- Job: closes the palm of a robotic hand, carries the front bearings of four finger knuckles and a flush grip pad 0.8 mm thick.
- Datum: centre of the wrist face; z to the fingers, x to the thumb, y to the back.
- Bearings: bushes 4.5 mm outside, 1.8 long, front ends at y = -20.15, at (x, z) = (31.5, 94), (10.5, 102.5), (-10.5, 94), (-31.5, 80). Up to 100 N each along z. They must settle on their pins' lines at assembly. Knuckle fronts swing at y = -18.2.
- Frame: front face y = -1; M2 points at (6.5, 57.7), (22.5, 57.9), (-30.2, 45.4), (0, 94), (21, 94).
- Wrist collar: 38.4 mm spigot from z = 6.5 to 11; M3 clearance holes at x = ±5, y = -14.
- Back shell: meets at y = 0, up to 44.2 mm each side.
- Thumb: moves in an opening with rounded corners, from about z = 22 to 58 at the side and in to x = 9.5 at z = 40.
- Dry rooms; 300 a year.

The cover is both a skin and a bearing carrier, so it is milled from 6061-T6 block; 300 a year would not carry a casting die.

The wall is 1.9 mm. The pad's recess takes 0.8 mm and leaves 1.1 mm. At each knuckle pin a tab thickens this to 2.2 mm and holds a blind seat, 4.8 mm wide for the 4.5 mm bush. The 0.15 mm all round is for adhesive, so each bush finds its pin's line while the adhesive cures.

Three 5 mm posts reach back to the frame and are tapped M2. Two 4.2 mm posts stand between the knuckles, drilled through for screws from the front whose heads sink under the pad.

At the wrist a lug 17 mm wide and 7 mm high stands on the collar and is tapped for the two M3 screws. A 2.2 mm fillet joins it to the wall. The cover's lower edge stays 0.1 mm above the collar's shoulder, so that the lug alone takes the seat.

The part in CadQuery (millimetres):

```python
"""Palm cover."""

import math
import cadquery as cq

FINGERS = {"index": (31.5, 106), "middle": (10.5, 114.5), "ring": (-10.5, 106), "little": (-31.5, 92)}  # x, z of each base axis
SPREAD_DROP = 12  # the spread axis lies this far under the base axis
CLEAR_2 = 2.2
WRIST_R = 21.5
COLLAR_H = 6.5
COLLAR_TOP = 11
SPIGOT_D = 38.4
COVER_FOOT_Z = COLLAR_H + 0.1  # the palm cover stands on its lug, clear of the collar's shoulder
PALM_ROWS = [(z, half, -WRIST_R, WRIST_R, *corners) for z, half, *corners in [
    (5, 21.4, 21.5, 21.5, 21.5), (9.5, 22.4, 21.1, 21.1, 22), (13, 25, 20.5, 21, 24), (18, 29.6, 19.5, 20.5, 27), (23.5, 33.7, 18, 20, 28.5), (29, 36.9, 16.5, 20, 28.5),
    (39, 40.8, 14, 19, 27), (50, 43.2, 11.5, 18, 23), (60, 44.1, 9.5, 16, 19), (78, 44.2, 7.5, 14, 16), (98, 43.6, 7.5, 13, 15), (121, 42, 7.5, 13, 15)]]
PALM_PAD_T, PALM_WALL, RIM, PAD_FOOT, PAD_EDGE = 0.8, 1.9, 2.3, 12.6, -2.2
PAD_GAP = 0.5  # the recess is wider than the pad by the fillet that a ball mill leaves
PALM_OUTLINE = [(-52, COVER_FOOT_Z), (52, COVER_FOOT_Z), (52, 22.4), (26.5, 22.4, 6), (9.5, 31, 13), (9.5, 53.6, 14.5), (52, 59.4), (52, 91.4), (25.5, 95.3, 10), (17.5, 104.7, 7),
                (2.5, 104.7, 7), (-4.5, 97, 7), (-16.5, 95.5, 7), (-24, 82.2, 5), (-52, 80.5)]
PALM_NOTCH = [(-17.5, 84), (-11.5, 75.8, 3), (-4, 84)]  # dip in the rim beside the little finger: y, z
TAB_FRONT, TAB_BACK = -20.5, -18.5
BUSH_SEAT_D = 4.8
BUSH_Y = -20.15
FRAME_FRONT = -1
COVER_LUG, LUG_SCREWS = (8.5, 18, -9), [(5, -14), (-5, -14)]  # the palm cover is bolted down on the collar: its lug's half width, top and back
LUG_ROOT, SPIGOT_ROOM = 2.2, SPIGOT_D + 0.5  # fillet between lug and wall, cut back under the lug for the spigot
COVER_POSTS, COVER_SIDE_POST, POST_D, POST_RIB = [(6.5, 57.7), (22.5, 57.9)], (-30.2, 45.4), 5, -16.3
KNUCKLE_POSTS = [(0, 94), (21, 94)]
KNUCKLE_POST_D = 4.2
KNUCKLE_HEAD_D = 3.8
TAB_RIB = [(-6, 90.4), (27, 90.4), (27, 97.6), (22, 97.6, 3), (17, 101), (4, 101), (-1, 97.6, 3), (-6, 97.6)]


def side(x):
    """Workplane across x; its axes are y and z, and it extrudes toward +x."""
    return cq.Workplane("YZ", origin=(x, 0, 0))


def front(y):
    """Workplane across y; its axes are x and z, and it extrudes toward -y."""
    return cq.Workplane("XZ", origin=(0, y, 0))


def level(z):
    return cq.Workplane("XY", origin=(0, 0, z))


def outline(plane, corners):
    """A closed wire through corners (a, b); a third number rounds that corner."""
    points, turns = [cq.Vector(*c[:2]) for c in corners], []
    for k, (p, c) in enumerate(zip(points, corners)):
        if len(c) == 2:
            turns.append([p])
            continue
        a, b = (points[k - 1] - p).normalized(), (points[(k + 1) % len(points)] - p).normalized()
        half = math.acos(a.dot(b)) / 2
        run = c[2] / math.tan(half)
        turns.append([p + a * run, p + (a + b).normalized() * (c[2] / math.sin(half) - c[2]), p + b * run])
    path = plane.moveTo(turns[0][-1].x, turns[0][-1].y)
    for turn in turns[1:] + turns[:1]:
        path = path.lineTo(turn[0].x, turn[0].y)
        if len(turn) == 3:
            path = path.threePointArc(turn[1], turn[2])
    return path.close()


def span(plane, a0, a1, b0, b1, *radius):
    """A rectangle by its limits."""
    return outline(plane, [(a0, b0, *radius), (a1, b0, *radius), (a1, b1, *radius), (a0, b1, *radius)])


def rounds(plane, centres, d, depth):
    """Round bosses that stand on a plane, or the tools for flat-bottomed or through holes."""
    return plane.pushPoints(centres).circle(d / 2).extrude(depth)


def section(z, half, y0, y1, nose, back_depth, back_width):
    """The palm's outline at height z: four flats joined by quarter ellipses."""
    fit, pull = min(1, 0.985 * (y1 - y0) / (nose + back_depth)), 0.552
    corners = []
    for sx, y, wide, deep in ((1, y0, nose, nose), (1, y1, back_width, -back_depth), (-1, y1, back_width, -back_depth), (-1, y0, nose, nose)):
        tip = cq.Vector(sx * half, y, z)
        a, b = tip - cq.Vector(sx * min(wide, 0.985 * half), 0, 0), tip + cq.Vector(0, deep * fit, 0)
        corners.append([a, a + (tip - a) * pull, b + (tip - b) * pull, b][::1 if sx * deep > 0 else -1])
    return cq.Wire.assembleEdges([edge for c, following in zip(corners, corners[1:] + corners[:1])
                                  for edge in (cq.Edge.makeBezier(c), cq.Edge.makeLine(c[-1], following[0]))])


def even(rows, count=22):
    """Rows at even steps on curves that never overshoot the given ones."""
    steps = [math.hypot(b[0] - a[0], max(abs(v - u) for u, v in zip(a[1:4], b[1:4]))) for a, b in zip(rows, rows[1:])]
    rates = [[(v - u) / h for u, v in zip(a, b)] for a, b, h in zip(rows, rows[1:], steps)]
    slopes = [rates[0], *([2 * p * q / (p + q) if p * q > 0 else 0 for p, q in zip(a, b)] for a, b in zip(rates, rates[1:])), rates[-1]]
    out = []
    for i in range(count):
        s, k = i * sum(steps) / (count - 1), 0
        while k < len(steps) - 1 and s > steps[k]:
            s, k = s - steps[k], k + 1
        t, h = s / steps[k], steps[k]
        out.append([(1 + 2 * t) * (1 - t) ** 2 * a + t * (1 - t) ** 2 * h * p + t * t * (3 - 2 * t) * b + t * t * (t - 1) * h * q
                    for a, b, p, q in zip(rows[k], rows[k + 1], slopes[k], slopes[k + 1])])
    return out


def skin(rows, wall=0):
    """The smooth solid through rows, or what lies a wall's thickness inside it."""
    rows, wires = even(rows), []
    for k, (z, half, y0, y1, *corners) in enumerate(rows):
        a, b = rows[max(k - 1, 0)], rows[min(k + 1, len(rows) - 1)]
        inset = [wall * math.hypot(1, (b[i] - a[i]) / (b[0] - a[0])) for i in (1, 2, 3)]
        wires.append(section(z, half - inset[0], y0 + inset[1], y1 - inset[2], *(c - wall for c in corners)))
    return cq.Workplane(obj=cq.Solid.makeLoft(wires))


def palm_pad_room(gap=0):
    room = outline(front(PAD_EDGE + gap), PALM_OUTLINE).offset2D(gap - RIM).extrude(25)
    foot = span(front(PAD_EDGE + gap), -60, 60, 0, PAD_FOOT - gap).extrude(25)
    notch = outline(side(-38).center(0, 1.5 * gap - RIM),
                    [(-20.5, 86), (PALM_NOTCH[1][0], PALM_NOTCH[1][1] - 1.2, 5), (-0.8, 86)]).extrude(-15)
    return room.cut(foot).cut(notch).cut(skin(PALM_ROWS, PALM_PAD_T))


PIVOTS = [(x, z - SPREAD_DROP) for x, z in FINGERS.values()]

posts, (half, top, back) = COVER_POSTS + [COVER_SIDE_POST], COVER_LUG
lug = (
    span(front(back), -half, half, COLLAR_TOP, top, 1).extrude(WRIST_R)
    .intersect(skin(PALM_ROWS, (PALM_PAD_T + PALM_WALL) / 2))
    .cut(rounds(level(COLLAR_TOP), LUG_SCREWS, 3, top))
)

# a tab for each knuckle's front bearing
tabs = outline(front(TAB_BACK), TAB_RIB).extrude(TAB_BACK - TAB_FRONT)
for x, z in PIVOTS:
    outer = round(x / PIVOTS[0][0])  # the outer two run into the side walls
    middle, reach = x + 1.2 * outer, (13 + 2.4 * abs(outer)) / 2
    tabs = tabs.union(span(front(TAB_BACK), middle - reach, middle + reach, z - 3.6, z + 3.6, 1).extrude(TAB_BACK - TAB_FRONT))

# a rib ties the side post to the wall
rib = span(front(POST_RIB).center(*COVER_SIDE_POST), -11, 4, -26, 3, 3).extrude(POST_RIB + WRIST_R - PALM_WALL + 0.4)

cover = (
    skin(PALM_ROWS)
    .intersect(outline(front(0), PALM_OUTLINE).extrude(30))
    .cut(skin(PALM_ROWS, PALM_WALL))
    .cut(outline(side(-38), PALM_NOTCH).extrude(-10))
    .union(tabs)
    .union(rounds(front(FRAME_FRONT), posts, POST_D, FRAME_FRONT + WRIST_R - PALM_WALL + 0.4))
    .union(rounds(front(FRAME_FRONT), KNUCKLE_POSTS, KNUCKLE_POST_D, FRAME_FRONT - TAB_BACK))
    .union(rib)
    .union(lug)
)

# the loop where the lug meets the inside of the wall
lug_root = cq.selectors.BoxSelector((-half - 0.5, -WRIST_R, COLLAR_TOP - 0.5), (half + 0.5, -16, top + 0.5), boundingbox=True)
cover = (
    cover.edges(lug_root).fillet(LUG_ROOT)
    .cut(rounds(level(0), [(0, 0)], SPIGOT_ROOM, COLLAR_TOP))
    .cut(palm_pad_room(PAD_GAP))
    .cut(rounds(front(TAB_BACK), PIVOTS, BUSH_SEAT_D, TAB_BACK - BUSH_Y))
    .cut(rounds(front(FRAME_FRONT), KNUCKLE_POSTS, CLEAR_2, WRIST_R))
)
for x, z in KNUCKLE_POSTS:  # 90 degree seats
    cover = cover.cut(cq.Workplane(obj=cq.Solid.makeCone(
        KNUCKLE_HEAD_D / 2, CLEAR_2 / 2, (KNUCKLE_HEAD_D - CLEAR_2) / 2, cq.Vector(x, PALM_PAD_T - WRIST_R, z), cq.Vector(0, 1, 0))))
cover = cover.cut(rounds(front(FRAME_FRONT), posts, 2, 6))

result = cover
```
